A robot's hollow lower arm has a round service opening at the elbow. Through it the assembler reaches the reducer's screws, and the cable harness comes out on the elbow's axis. Please design the lid.

Measured from the centre of the opening: the opening is Ø202, and a machined face round it extends to Ø245. That face has six M6 threads on Ø224, two of them on the arm's long centre line. In the middle sits a split rubber grommet for the 36 mm harness. Its groove is 56 mm in diameter and 3 mm wide, and the grommet snaps in once the cables are through.

The lid carries no load beyond the harness twisting in its grommet and an occasional knock. It must keep out spatter and dust, and come off for service. 400 a year.

With so little load, a flat disc is enough. I cut it by laser from mild steel sheet, outline and all holes in one pass, so there is no tool to pay for.

The grommet's groove decides the thickness: 3 mm sheet fills it. That is also stout enough to stay flat between screws 112 mm apart. The disc is Ø242, just inside the machined face, so it overlaps the opening by 20 mm all round and leaves nearly 6 mm of metal outside the screw holes.

Six 6.6 mm holes pass the M6 screws, and a 56 mm hole in the centre takes the grommet. Powder coating keeps rust off and gives the cut edge of the centre hole a smoother surface for the rubber.

The part in FreeCAD (millimetres):

```python
"""Elbow cover."""

import math
import FreeCAD as App
import Part
from FreeCAD import Vector


def circle(pcd, count, start=None, centre=(0, 0)):
    """A bolt circle; its first hole stands half a step from +X unless a start angle is given. Of six holes, two then lie on Y, the arm's long centre line."""
    turns = [math.radians((180 / count if start is None else start) + 360 * k / count) for k in range(count)]
    return [(centre[0] + pcd / 2 * math.cos(t), centre[1] + pcd / 2 * math.sin(t)) for t in turns]


CENTRE = [(0, 0)]
CLEAR = {3: 3.4, 4: 4.5, 5: 5.5, 6: 6.6, 8: 9, 10: 11, 12: 13.5, 16: 17.5, 20: 22}
SHEET = 3
COVER_D = (280, 242)

thickness, edge = SHEET, COVER_D[1]
bores = [(CLEAR[6], circle(COVER_D[1] - 18, 6)), (56, CENTRE)]

part = Part.makeCylinder(edge / 2, thickness)
for d, places in bores:
    for x, y in places:
        part = part.cut(Part.makeCylinder(d / 2, thickness + 2, Vector(x, y, -1)))

result = part
Part.show(result)
```
